The top section of this servo's case closes the gear chamber and holds the servo in its frame. Heights z are from the servo's base, y from mid-length toward the output; all centred on x = 0.
- Below: outline 35×15, seam z 18, locating lip 13.14×27.54, 0.8 high.
- Frame: cut-out 35.5×15.5, mounting face z 20.4, four Ø4.2 rubber mounts at 7.5×42.6.
- Output, y 8.3: wheel Ø12.72 up to z 24.1; bearing 6×10×3 from z 25.9, 160 N radial; horn from z 30.2.
- Two fixed gear pins, Ø1.5, steadied here: y 0.2, end z 28.3; y -5.8, end z 27.8. Each seat, here and below, is held within Ø0.02. Gears up to Ø9.36, with their shims, reach z 26.
- Four M1.6 screws from below, 11.2×31.2, tips at z 23.
- A 12 mm square label, R2.5, 0.1 thick.
We build 2,000 a year, for vibration and dust.

Bearing and pin seats must agree within hundredths, so the piece is milled from 6061-T6 with all its inside seats cut in one set-up, then clear anodised with those seats plugged. A film 0.01 mm thick would take about 0.01 mm off each bore, which is all the room a pin has in its round seat.

The chamber is 13.2 mm wide, which leaves 0.9 mm walls and 0.24 mm beside the output wheel. The tabs are 2.1 mm thick.

The bearing is pressed into a 9.99 mm seat that ends at z 29.0. The crown at 29.2 would leave only 0.2 mm over it, so a round boss rises to 29.6. A shallow relief keeps the inner ring from rubbing.

The pin at y 0.2 gets a round 1.51 mm seat and locates the top. The other gets a slot 0.06 mm longer along the case. Together they give 0.04 mm of room, which covers four Ø0.02 zones at their worst, and the slot still stops the top from turning.

Threads 5.8 mm deep take 5 mm of each screw. A pocket over the motor end saves weight, and the label lies in a 0.15 mm recess.

The part in FreeCAD (millimetres):

```python
"""Top case."""

import math
import FreeCAD as App
import Part
from FreeCAD import Vector

LENGTH, WIDTH, HEIGHT = 35, 15, 29.2
CORNER_R = 0.5
TOP_SEAM = 18
STEP_Z, CROWN_LENGTH = 26.5, 32
EDGE, SMALL_EDGE, SEAM_EDGE = 0.3, 0.2, 0.1  # chamfers; EDGE is also the lead-in of bores, seats and spigots
TAB_SPAN, TAB_Z, TAB_TOP, TAB_R = 48.4, 20.4, 22.5, 1.2
MOUNT_D, MOUNT_X, MOUNT_Y = 4.2, 7.5, 42.6
OUTPUT_Y = 8.3
BOSS_D, BOSS_TOP, BOSS_HOLE = 11.6, 29.6, 6.4
LABEL_SIZE = 12
LABEL_R = 2.5
LABEL_Y = -7.9
LABEL_GAP, LABEL_RECESS = 0.2, 0.15
SCREW_X, SCREW_Y = 11.2, 31.2
THREAD_D = 1.6
THREAD_PITCH = 0.35
CASE_THREAD_DEPTH, CASE_DRILL_DEPTH = 5.8, 6.8
MODULE = 0.3
PINION, WHEEL = 10, 30  # teeth of the three meshes between the pins
LAST_PINION, OUTPUT_WHEEL = 13, 41


def centres(pinion, wheel):
    return MODULE * (pinion + wheel) / 2


PIN_A_Y = OUTPUT_Y - centres(LAST_PINION, OUTPUT_WHEEL)  # carries gears 2 and 4
PIN_B_Y = PIN_A_Y - centres(PINION, WHEEL)  # carries gears 1 and 3
PIN_D = 1.5
PIN_L = 12.8
PIN_A_Z = 15.5
PIN_B_Z = 15
UPPER_BEARING, UPPER_BEARING_Z = (6, 10, 3), 25.9  # MR106ZZ: bore, outside, width
SLIP = 0.01  # off the journals that slide into the bearings
UPPER_SEAT_D = 9.99
RELIEF, RELIEF_D = 0.1, 7.8  # over the inner rings, which must not rub
WALL = 0.9
BORE_WIDTH, BORE_LENGTH, BORE_R = WIDTH - 2 * WALL, 27.6, 1.6  # the mouth of top and cover
BAY_WIDTH, BAY_END = 8, LENGTH / 2 - WALL  # between the screw posts
CEILING_Z, BAY_TOP = 26.05, 25.5
OUTPUT_FLOAT = 0.1
SEAT_TOP = UPPER_BEARING_Z + UPPER_BEARING[2] + OUTPUT_FLOAT
PIN_SEAT_D = PIN_D + SLIP  # in the top, where the pins slide in
PIN_SLOT = 0.06
PIN_SEATS = {y: z + PIN_L + EDGE for y, z in ((PIN_A_Y, PIN_A_Z), (PIN_B_Y, PIN_B_Z))}
LOFT_Y, LOFT_Z = (-BORE_LENGTH / 2, -7.6), 28.2  # lightens the top over the motor
WHEEL_ROOM_D = 13.1
UP = Vector(0, 0, 1)


def panel(width, span, radius, z=0):
    """A rounded rectangle on the centre line, between two places along the case."""
    x, (low, high) = width / 2, span
    r, c = radius, radius * (1 - math.sqrt(0.5))
    curves = [
        Part.LineSegment(Vector(-x + r, low, z), Vector(x - r, low, z)),
        Part.Arc(Vector(x - r, low, z), Vector(x - c, low + c, z), Vector(x, low + r, z)),
        Part.LineSegment(Vector(x, low + r, z), Vector(x, high - r, z)),
        Part.Arc(Vector(x, high - r, z), Vector(x - c, high - c, z), Vector(x - r, high, z)),
        Part.LineSegment(Vector(x - r, high, z), Vector(-x + r, high, z)),
        Part.Arc(Vector(-x + r, high, z), Vector(-x + c, high - c, z), Vector(-x, high - r, z)),
        Part.LineSegment(Vector(-x, high - r, z), Vector(-x, low + r, z)),
        Part.Arc(Vector(-x, low + r, z), Vector(-x + c, low + c, z), Vector(-x + r, low, z)),
    ]
    return Part.Face(Part.Wire([curve.toShape() for curve in curves]))


def turned(y, points):
    """A solid of revolution about the upright axis at that y, from (radius, z) points."""
    corners = [Vector(r, y, z) for r, z in points]
    face = Part.Face(Part.makePolygon(corners + corners[:1]))
    return face.revolve(Vector(0, y, 0), UP, 360)


def edges_at(shape, z):
    """The level edges at that height."""
    return [e for e in shape.Edges if abs(e.CenterOfMass.z - z) < 1e-3]


body = Part.makeBox(WIDTH, LENGTH, STEP_Z - TOP_SEAM, Vector(-WIDTH / 2, -LENGTH / 2, TOP_SEAM))
body = body.makeChamfer(EDGE, [e for e in edges_at(body, STEP_Z) if abs(e.CenterOfMass.y) > 1])
body = body.common(panel(WIDTH, (-LENGTH / 2, LENGTH / 2), CORNER_R, TOP_SEAM).extrude(UP * HEIGHT))
body = body.makeChamfer(SEAM_EDGE, edges_at(body, TOP_SEAM))

tabs = panel(WIDTH, (-TAB_SPAN / 2, TAB_SPAN / 2), TAB_R, TAB_Z).extrude(UP * (TAB_TOP - TAB_Z))
for x in (-MOUNT_X / 2, MOUNT_X / 2):
    for y in (-MOUNT_Y / 2, MOUNT_Y / 2):
        tabs = tabs.cut(Part.makeCylinder(MOUNT_D / 2, TAB_TOP - TAB_Z + 2, Vector(x, y, TAB_Z - 1)))
tabs = tabs.makeChamfer(SMALL_EDGE, edges_at(tabs, TAB_TOP) + edges_at(tabs, TAB_Z))

# crown, boss and label recess
top = panel(WIDTH, (-CROWN_LENGTH / 2, CROWN_LENGTH / 2), CORNER_R, STEP_Z).extrude(UP * (HEIGHT - STEP_Z))
top = top.makeChamfer(EDGE, edges_at(top, HEIGHT))
boss = turned(OUTPUT_Y, [
    (0, HEIGHT),
    (BOSS_D / 2, HEIGHT),
    (BOSS_D / 2, BOSS_TOP - SMALL_EDGE),
    (BOSS_D / 2 - SMALL_EDGE, BOSS_TOP),
    (0, BOSS_TOP),
])
top = top.fuse(boss)
label = LABEL_SIZE + 2 * LABEL_GAP
recess = panel(label, (LABEL_Y - label / 2, LABEL_Y + label / 2), LABEL_R + LABEL_GAP, HEIGHT)
top = top.cut(recess.extrude(UP * -LABEL_RECESS))
top = top.fuse(body).removeSplitter()
top = top.fuse(tabs).removeSplitter()

# gear chamber, with a bay at each end between the screw posts
chamber = panel(BORE_WIDTH, (-BORE_LENGTH / 2, BORE_LENGTH / 2), BORE_R, TOP_SEAM).extrude(UP * (CEILING_Z - TOP_SEAM))
wheel_room = Part.makeCylinder(WHEEL_ROOM_D / 2, CEILING_Z - TOP_SEAM, Vector(0, OUTPUT_Y, TOP_SEAM))
bay = panel(BAY_WIDTH, (-BAY_END, BAY_END), BORE_R, TOP_SEAM).extrude(UP * (BAY_TOP - TOP_SEAM))
loft = panel(BORE_WIDTH, LOFT_Y, BORE_R, CEILING_Z).extrude(UP * (LOFT_Z - CEILING_Z))
for room in (wheel_room, bay, loft):
    chamber = chamber.fuse(room).removeSplitter()
top = top.cut(chamber).removeSplitter()
mouth = [
    e for e in edges_at(top, TOP_SEAM)
    if abs(e.CenterOfMass.x) < BORE_WIDTH / 2 + 1e-3 and abs(e.CenterOfMass.y) < BAY_END + 1e-3
]
top = top.makeChamfer(EDGE, mouth)

# seat of the upper bearing, relieved over its inner ring
top = top.cut(turned(OUTPUT_Y, [
    (0, CEILING_Z),
    (UPPER_SEAT_D / 2 + EDGE, CEILING_Z),
    (UPPER_SEAT_D / 2, CEILING_Z + EDGE),
    (UPPER_SEAT_D / 2, SEAT_TOP),
    (RELIEF_D / 2, SEAT_TOP),
    (RELIEF_D / 2, SEAT_TOP + RELIEF),
    (BOSS_HOLE / 2, SEAT_TOP + RELIEF),
    (BOSS_HOLE / 2, BOSS_TOP + 1),
    (0, BOSS_TOP + 1),
]))

# seats of the gear pins
r = PIN_SEAT_D / 2
top = top.cut(turned(PIN_A_Y, [
    (0, CEILING_Z),
    (r + EDGE, CEILING_Z),
    (r, CEILING_Z + EDGE),
    (r, PIN_SEATS[PIN_A_Y]),
    (0, PIN_SEATS[PIN_A_Y]),
]))
# the seat of pin B is a slot with a round lead-in
top = top.cut(turned(PIN_B_Y, [(0, CEILING_Z), (r + EDGE, CEILING_Z), (0, CEILING_Z + r + EDGE)]))
low, high = PIN_B_Y - PIN_SLOT / 2, PIN_B_Y + PIN_SLOT / 2
slot = Part.Wire([
    Part.Arc(Vector(r, high, CEILING_Z), Vector(0, high + r, CEILING_Z), Vector(-r, high, CEILING_Z)).toShape(),
    Part.LineSegment(Vector(-r, high, CEILING_Z), Vector(-r, low, CEILING_Z)).toShape(),
    Part.Arc(Vector(-r, low, CEILING_Z), Vector(0, low - r, CEILING_Z), Vector(r, low, CEILING_Z)).toShape(),
    Part.LineSegment(Vector(r, low, CEILING_Z), Vector(r, high, CEILING_Z)).toShape(),
])
top = top.cut(Part.Face(slot).extrude(UP * (PIN_SEATS[PIN_B_Y] - CEILING_Z)))

# threads of the case screws
for x in (-SCREW_X / 2, SCREW_X / 2):
    for y in (-SCREW_Y / 2, SCREW_Y / 2):
        place = Vector(x, y, TOP_SEAM)
        top = top.cut(Part.makeCylinder(THREAD_D / 2, CASE_THREAD_DEPTH, place))
        top = top.cut(Part.makeCylinder((THREAD_D - THREAD_PITCH) / 2, CASE_DRILL_DEPTH, place))

result = top.removeSplitter()
Part.show(result)
```
